A small solar toy car carries its panel on a post above the floor. Datum: the post's centre on the floor's upper face; x points rearward, z up.

- The floor is 0.7 mm thick, with a round, hollow spigot on the datum, 10.2 mm across outside, 8.8 mm inside and 1 mm high.
- Two slots pass through the floor, from 1.05 to 2.6 mm from the centre: one on +x, 2.0 mm wide, and one on -x, 2.6 mm wide.
- Ahead of the post, a deck 1.1 mm high leaves a round room of 12.9 mm diameter.
- A foam pad 12 mm across, cut off straight 2 mm behind the centre, sticks on top, with its lower face at z = 5.9 mm.
- It is fitted from above, without tools, and one way round only.
- A finger pushes down with 20 N.
- It stands in full sun, at up to 60 °C, with its side in view.
- 300,000 a year.

In full sun and in view, ASA keeps its colour and toughness better than ABS. I mould it as a cup, open below, so core and cavity part at the rim and leave no seam on the visible side. The outside has 0.5 degrees of draft.

The wall is 1.1 mm thick. Inside its chamfer the rim keeps about 30 mm² of area, so 20 N gives only 0.7 MPa. The 10.4 mm bore drops over the spigot with 0.1 mm of room all round, led in by a chamfer.

Two hooks hang from the top inside the cup and catch under the floor by 0.35 mm. Hanging from the top makes them long, so they bend easily. They are 1.8 and 2.4 mm wide, to match the slots, and the wide one can't enter the narrow slot. There is 0.15 mm between barb and floor, so they always snap home. A window over each barb, up through the top, lets the mould form the catching face without a slide. The melt enters the plain side through a tunnel gate 0.6 mm across, which shears off as the mould opens. A pip for the gate would stand 0.18 mm proud above the rim, and the cavity couldn't draw off upward without shearing it.

The part in FreeCAD (millimetres):

```python
"""Post."""

import math

import FreeCAD as App
import Part
from FreeCAD import Vector

WHEELBASE = 20.5
DRAFT = 1
CORNER_R = 0.2
SHUT_OFF = 3  # the slope of openings in which the two halves of a mould meet
WALL = 0.7
POST_D = 12.6
POST_H = 5.9
POST_WALL = 1.1
POST_DRAFT = 0.5
SPIGOT_LEAD = 0.3
HOOK_X, HOOK_T = 2.6, 1  # two hooks hang inside the post and snap through the floor
HOOKS = ((0, 1.8), (180, 2.4))  # angle and width; the widths differ, so the post goes on one way only
BARB, BARB_LAND, BARB_L, BARB_RAMP, BARB_PLAY = 0.35, 0.2, 1.1, 30, 0.15
CATCH_Z = -WALL - BARB_PLAY
HOOK_WINDOW_L = 1  # over each barb


def prism(points, reach):
    """A closed outline, extruded by the vector reach to both sides."""
    face = Part.Face(Part.makePolygon(points + points[:1]))
    return face.translated(reach * -1).extrude(reach * 2)


def side_prism(outline, y, reach):
    """An outline in the car's x and z, extruded across the car to both sides of y."""
    return prism([Vector(x, y, z) for x, z in outline], Vector(0, reach, 0))


def front_prism(outline, reach):
    """An outline in the car's y and z, extruded along the car to both sides."""
    return prism([Vector(0, y, z) for y, z in outline], Vector(reach, 0, 0))


def corner_arc(before, corner, after, radius):
    """The start, middle and end of the arc that rounds a corner of a profile."""
    a, b = (before - corner).normalize(), (after - corner).normalize()
    half = a.getAngle(b) / 2
    middle = (a + b).normalize()
    setback = radius / math.tan(half)
    return corner + a * setback, corner + middle * (radius / math.sin(half) - radius), corner + b * setback


def slope(degrees):
    return math.tan(math.radians(degrees))


def opening(outline, y, length, tip_z, mouth_z):
    """A side outline, so long across the car about y at its tip, and a little longer toward its mouth."""
    tip, mouth = length / 2, length / 2 + abs(mouth_z - tip_z) * slope(SHUT_OFF)
    front = [(y - tip, tip_z), (y + tip, tip_z), (y + mouth, mouth_z), (y - mouth, mouth_z)]
    return side_prism(outline, y, length).common(front_prism(front, WHEELBASE))


def hook_face(z):
    """The outer face of the post's hook on +x, which leans by the draft."""
    return HOOK_X - (z - CATCH_Z) * slope(DRAFT)


def hook(width):
    root_z, tip_z, land_z = POST_H - POST_WALL, CATCH_Z - BARB_L, CATCH_Z - BARB_LAND
    root, tip = width / 2 + root_z * slope(POST_DRAFT), width / 2 + tip_z * slope(POST_DRAFT)
    side = [(hook_face(root_z), root_z), (hook_face(root_z) - HOOK_T, root_z), (hook_face(tip_z) - HOOK_T, tip_z),
            (HOOK_X + BARB - (land_z - tip_z) * slope(BARB_RAMP), tip_z), (HOOK_X + BARB, land_z), (HOOK_X + BARB, CATCH_Z), (HOOK_X, CATCH_Z)]
    front = [(-tip, tip_z), (tip, tip_z), (root, root_z), (-root, root_z)]
    return side_prism(side, 0, width).common(front_prism(front, POST_D / 2))


def hook_window(width):
    """The room over a barb, up through the post's top."""
    far = HOOK_X + HOOK_WINDOW_L
    outline = [(HOOK_X, CATCH_Z), (far, CATCH_Z), (far + (POST_H - CATCH_Z) * slope(SHUT_OFF), POST_H), (hook_face(POST_H), POST_H)]
    return opening(outline, 0, width, CATCH_Z, POST_H)


bore, depth = POST_D - 2 * POST_WALL, POST_H - POST_WALL  # a cup that is open below
bore_end, top_d = bore - 2 * depth * slope(DRAFT), POST_D - 2 * POST_H * slope(POST_DRAFT)
hooks = [hook(width).rotated(Vector(0, 0, 0), Vector(0, 0, 1), angle) for angle, width in HOOKS]
windows = [hook_window(width).rotated(Vector(0, 0, 0), Vector(0, 0, 1), angle) for angle, width in HOOKS]

# half section
bore_foot, outer_foot = Vector(bore / 2, 0, 0), Vector(POST_D / 2, 0, 0)
outer_top, axis_top = Vector(top_d / 2, 0, POST_H), Vector(0, 0, POST_H)
axis_depth, bore_top = Vector(0, 0, depth), Vector(bore_end / 2, 0, depth)
top_arc = corner_arc(outer_foot, outer_top, axis_top, CORNER_R)
bore_arc = corner_arc(axis_depth, bore_top, bore_foot, POST_WALL / 2)
lead_top = bore_foot + (bore_top - bore_foot).normalize() * SPIGOT_LEAD
lead_foot = bore_foot + Vector(SPIGOT_LEAD, 0, 0)
section = Part.Wire([
    Part.makePolygon([bore_arc[2], lead_top, lead_foot, outer_foot, top_arc[0]]),
    Part.Arc(*top_arc).toShape(),
    Part.makePolygon([top_arc[2], axis_top, axis_depth, bore_arc[0]]),
    Part.Arc(*bore_arc).toShape(),
])

# the side stays plain, so the cavity draws off upward; a tunnel gate feeds it
post = Part.Face(section).revolve(Vector(0, 0, 0), Vector(0, 0, 1), 360)
post = post.multiFuse(hooks).removeSplitter()

# the inner root of each hook
root_x = hook_face(depth) - HOOK_T
roots = [e for e in post.Edges
         if abs(e.CenterOfMass.z - depth) < 1e-3
         and abs(e.CenterOfMass.y) < 1e-3
         and abs(abs(e.CenterOfMass.x) - root_x) < 1e-3]
post = post.makeFillet(POST_WALL / 2, roots)
post = post.cut(windows).removeSplitter()

result = post
Part.show(result)
```
